A 45 g toy stands on two long feet, and this is the outer half of its right leg. Measured from the hip axis on the leg's joint plane, the inner half shows a 24 mm round hip, an ankle 13 mm from front to back, and a foot from 27.8 mm ahead to 15.5 mm behind, with its sole 22.5 mm below. Its edge has a lip 0.8 mm high, 1 mm in from the outline, and a 0.3 mm ridge outside that. The inner half also carries its half of a middle toe, 2.1 mm wide, which stands 1.4 mm proud of the foot's outline from the ankle forward and down to the sole. A pin, 1.5 mm in diameter and 2 mm long, stands 20.5 mm ahead and 18.2 mm below. A cap, 18 mm across, plugs into the hip's outer face on a spigot 16.4 mm across and 2.4 mm long. The toes may be pulled sideways with 90 N for ten seconds, indoors. 1,000,000 are needed a year.

Standing favours a broad foot on a light leg. The pull at the toes is hard on a slim ankle: 90 N, 20.5 mm ahead of the ankle's middle, twists it with 1.85 N m. The outer walls of the two halves' ankles, 5.2 mm apart, then carry about 355 N each over 13 x 1.8 mm, or 15 MPa in shear. ABS bears about 25 MPa, so the ankle can stay slim. The foot reaches 7.4 mm out from the joint at the toes and narrows by 2° toward the heel, while the hip stands out 5.3 mm and the ankle 3.5 mm.

It is a hollow ABS shell with 1.8 mm walls, injection moulded between two plates and drawn outward. The sole rises by 0.6° toward its outer edge as draft, less than 0.1 mm in all, so it still stands flat to the eye.

A 0.9 mm deep rebate takes the lip, and an ultrasonic weld melts the ridge into the land beside it. A socket near the toes takes the pin, which lines up the long foot where the sideways pull acts. The hip's face is open to 16.6 mm for the cap's spigot. Half of a raised middle toe, 1.4 mm proud, runs along the joint.

CAD program (build123d, mm):

```python
"""Right leg outer."""

import functools
import math
from build123d import *

LIMB_WALL = 1.8
CAP_WALL = 1.2
DRAFT, RIB_DRAFT = 1, 0.6
LIP_H, LIP_PLAY, LIP_OUTSIDE = 0.8, 0.1, 0.9  # stepped joint between two halves
DIRECTOR_AT, DIRECTOR_W, DIRECTOR_H, DIRECTOR_FLANK = 0.3, 0.45, 0.3, 30  # the ridge that an ultrasonic weld melts
LEAD_IN = 0.3
FIT = 0.1
PLAY = 0.2
RING_GAP = 0.8
RING_SEAT = 1.1
RING_ROOM = 1.3
HIP_Z = 22.5
LEG_X = 19.1
HIP_SWING = 20
TORSO_X = 13
FLANK, POST_WALL = 2.6, 2  # the torso's wall round each journal, and the wall of a post
DISC_X = TORSO_X - FLANK - 0.25
DISC_T = 2.4
LUG_L = 2.6
LUG_W = 3.2
HIP_JOURNAL = (11, 14, 90 - HIP_SWING)
HIP_D, HIP_HALF, HIP_EDGE, HIP_BOSS_D, HIP_BOSS_H = 24, 5.3, 2, 15, 0.5
ANKLE_HALF, ANKLE_L = 3.5, 13
TOE, INSTEP = (-27.8, 9.6, 6.5), (-12, 7.4, 30)  # corners of the foot's side view: y, height, radius
HEEL = (15.5, 9.4, 5)  # the toy still stands on a slope of 10 degrees when it leans right back
FOOT_HALF, FOOT_TAPER, FOOT_EDGE, SOLE_EDGE = 7.4, 2, 3.6, 1.2
TOE_RIB_HALF, TOE_RIB_H, TOE_RIB_EDGE = 2.1, 1.4, 0.9
HIP_CAP = (18, 1.8, 16.4)
PIN_D, PIN_L, SOCKET_D = 1.5, 2, 3.6
LEG_PINS = [(-20.5, 4.3 - HIP_Z)]
ABOVE = (Align.CENTER, Align.CENTER, Align.MIN)


def slope(degrees):
    return math.tan(math.radians(degrees))


def drafted(outline, plane, height, edge=0.0, angle=DRAFT):
    """Pads on a plane that narrow by their draft, with a radius round their tops."""
    pads = []
    for island in outline.faces():
        with BuildPart() as pad:
            extrude(island, height, dir=(0, 0, 1))
            draft([face for face in pad.faces() if abs(face.normal_at().Z) < 0.5], Plane.XY, angle)
            if edge:
                fillet(pad.edges().group_by(Axis.Z)[-1], edge)
        pads.append(pad.solid().moved(plane.location))
    return pads


def circles(points, d):
    with BuildSketch() as sketch:
        with Locations(*points):
            Circle(d / 2)
    return sketch.sketch


def boxes(*spans, mirrored=False):
    """Rectangles (x0, x1, z0, z1), and their mirror images if asked."""
    with BuildSketch() as sketch:
        for x0, x1, z0, z1 in spans:
            with Locations(*[(side * (x0 + x1) / 2, (z0 + z1) / 2) for side in ((1, -1) if mirrored else (1,))]):
                Rectangle(x1 - x0, z1 - z0)
    return sketch.sketch


def limb_lip(outlines, inner):
    """The stepped joint of a limb: the inner half's lip, or the outer half's rebate that takes it."""
    with BuildPart() as step:
        with BuildSketch(Plane.YZ):
            add(outlines(LIP_OUTSIDE + LIP_PLAY * inner))
        extrude(amount=-LIP_H if inner else LIP_H + LIP_PLAY)
    return step.part


def energy_director(outlines):
    """The ridge all round the inner half's land. The ultrasonic weld melts it into the outer half's land, until the two lands meet."""
    with BuildPart() as ridge:
        for inset, flank, mode in ((DIRECTOR_AT, DIRECTOR_FLANK, Mode.ADD), (DIRECTOR_AT + DIRECTOR_W, -DIRECTOR_FLANK, Mode.SUBTRACT)):
            for outline in outlines(inset):
                add(drafted(outline, Plane.YZ, DIRECTOR_H, angle=flank), mode=mode)
        mirror(about=Plane.YZ, mode=Mode.REPLACE)
    return ridge.part


def limb_pins(points, inner, length):
    """Pins on the inner half, and the sockets of the outer half that they enter."""
    with BuildPart() as pins:
        with Locations(*[Plane.YZ * Pos(*point) for point in points]):
            Cone(SOCKET_D / 2, SOCKET_D / 2 + length * slope(RIB_DRAFT), length, align=ABOVE)
            if inner:
                with BuildPart(mode=Mode.PRIVATE) as pin:
                    Cylinder(PIN_D / 2, PIN_L, align=ABOVE)
                    chamfer(pin.edges().sort_by(Axis.Z)[-1], LEAD_IN)
                add(pin.part, rotation=(180, 0, 0))
            else:
                Cylinder(PIN_D / 2 + FIT, length - LIMB_WALL / 2, align=ABOVE, mode=Mode.SUBTRACT)
                Cone(PIN_D / 2 + LEAD_IN, PIN_D / 2, LEAD_IN, align=ABOVE, mode=Mode.SUBTRACT)
    return pins.part


def journal(sizes, face, seam_x, lug_angle):
    """The post that turns in the torso's wall, a step that keeps its ring in the seat, the disc behind the wall, and behind that a lug that points lug_angle up from the rear."""
    post_d, disc_d, lug_half = sizes
    with BuildPart() as post:
        add(drafted(circles([(0, 0)], disc_d), Plane.YZ.offset(seam_x - DISC_X), DISC_T))
        with BuildSketch(mode=Mode.PRIVATE) as lug:
            Circle(disc_d / 2 - FIT)
            Circle(disc_d / 2 - LUG_W, mode=Mode.SUBTRACT)
            Polygon((0, 0), *[tuple(Vector(disc_d, 0).rotate(Axis.Z, lug_angle + k * lug_half / 2))[:2] for k in range(-2, 3)], align=None, mode=Mode.INTERSECT)
        add(drafted(lug.sketch, Plane.YZ.offset(seam_x - DISC_X + DISC_T), LUG_L, angle=RIB_DRAFT))
        with BuildSketch(Plane.YZ.offset(face)):
            Circle(post_d / 2)
        extrude(amount=seam_x - DISC_X - face)
        with BuildSketch(Plane.YZ.offset(face)):
            Circle(post_d / 2 + RING_GAP - PLAY)
        extrude(amount=seam_x - (TORSO_X - RING_SEAT + RING_ROOM) - face)
    return post.part


def journal_core(sizes, seam_x):
    """The hole that hollows a post from inside the limb."""
    with BuildPart() as hole:
        add(drafted(circles([(0, 0)], sizes[0] - 2 * POST_WALL), Plane.YZ, seam_x - DISC_X + DISC_T - CAP_WALL, 0.5))
    return hole.part


def foot_outline(inset, sole, heel=None):
    """The foot from the side, down to `sole` above the table."""
    with BuildSketch() as outline:
        corners = [(y, height - HIP_Z) for y, height, _ in (HEEL, INSTEP, TOE)]
        Polygon((TOE[0], -HIP_Z - 8), (HEEL[0], -HIP_Z - 8), *corners, align=None)
        for corner, (_, _, radius) in zip(corners, (HEEL, INSTEP, TOE)):
            fillet(outline.vertices().sort_by_distance(corner)[0], radius)
        if inset:
            offset(amount=-inset, kind=Kind.INTERSECTION)
        add(boxes((TOE[0] - 5, HEEL[0] + 5 if heel is None else heel, sole - HIP_Z, 0)), mode=Mode.INTERSECT)
    return outline.sketch


def leg_outlines(inset):
    ankle = boxes((inset - ANKLE_L / 2, ANKLE_L / 2 - inset, 5 - HIP_Z, -5))
    return [circles([(0, 0)], HIP_D - 2 * inset), ankle, foot_outline(inset, inset)]


def sole_plane(inset=0.0):
    return Plane((0, 0, inset - HIP_Z), z_dir=(-slope(RIB_DRAFT), 0, 1))


@functools.cache
def leg_body(inset=0.0):
    """Hip drum, ankle and foot of one half, smaller all round by inset; a smaller one runs on past the seam."""
    start = -1 if inset else 0
    hip, ankle, _ = leg_outlines(inset)
    with BuildPart() as foot:
        add(drafted(foot_outline(inset, -5), Plane.YZ.offset(start), 10))
        side = Plane((FOOT_HALF - inset, TOE[0], 0), z_dir=(1, slope(FOOT_TAPER), 0))
        split(bisect_by=side, keep=Keep.BOTTOM)
        fillet(foot.faces().sort_by(Axis.X)[-1].edges().sort_by(Axis.Z)[1:], FOOT_EDGE - inset)
        split(bisect_by=sole_plane(inset), keep=Keep.TOP)
        if not inset:
            fillet(foot.faces().sort_by(Axis.Z)[0].edges().sort_by(Axis.X)[1:], SOLE_EDGE)
    with BuildPart() as body:
        add(foot.part)
        add(drafted(hip, Plane.YZ.offset(start), HIP_HALF - inset - start, HIP_EDGE - inset))
        add(drafted(ankle, Plane.YZ.offset(start), ANKLE_HALF - inset - start, 0.4))
    return body.part


@functools.cache
def leg_half(inner):
    with BuildPart() as rib:  # the middle toe
        add(drafted(foot_outline(-TOE_RIB_H, -5, 0.5 - ANKLE_L / 2), Plane.YZ, TOE_RIB_HALF, TOE_RIB_EDGE))
        split(bisect_by=sole_plane(), keep=Keep.TOP)
    with BuildPart() as half:
        add(leg_body())
        add(rib.part)
        add(limb_lip(leg_outlines, inner), mode=Mode.ADD if inner else Mode.SUBTRACT)
        if inner:
            add(energy_director(leg_outlines))
            add(drafted(circles([(0, 0)], HIP_BOSS_D), Plane.YZ.offset(HIP_HALF - 1), HIP_BOSS_H + 1, 0.3))
            add(journal(HIP_JOURNAL, HIP_HALF + HIP_BOSS_H, LEG_X, 0))
            add(journal_core(HIP_JOURNAL, LEG_X), mode=Mode.SUBTRACT)
        else:
            with BuildSketch(Plane.YZ):
                Circle(HIP_CAP[2] / 2 + FIT)
            extrude(amount=HIP_HALF, mode=Mode.SUBTRACT)
        add(leg_body(LIMB_WALL), mode=Mode.SUBTRACT)
        add(limb_pins(LEG_PINS, inner, FOOT_HALF - 1))
    return half.part


with BuildPart() as half:
    add(mirror(leg_half(False), Plane.YZ, mode=Mode.PRIVATE))

result = half.part
```
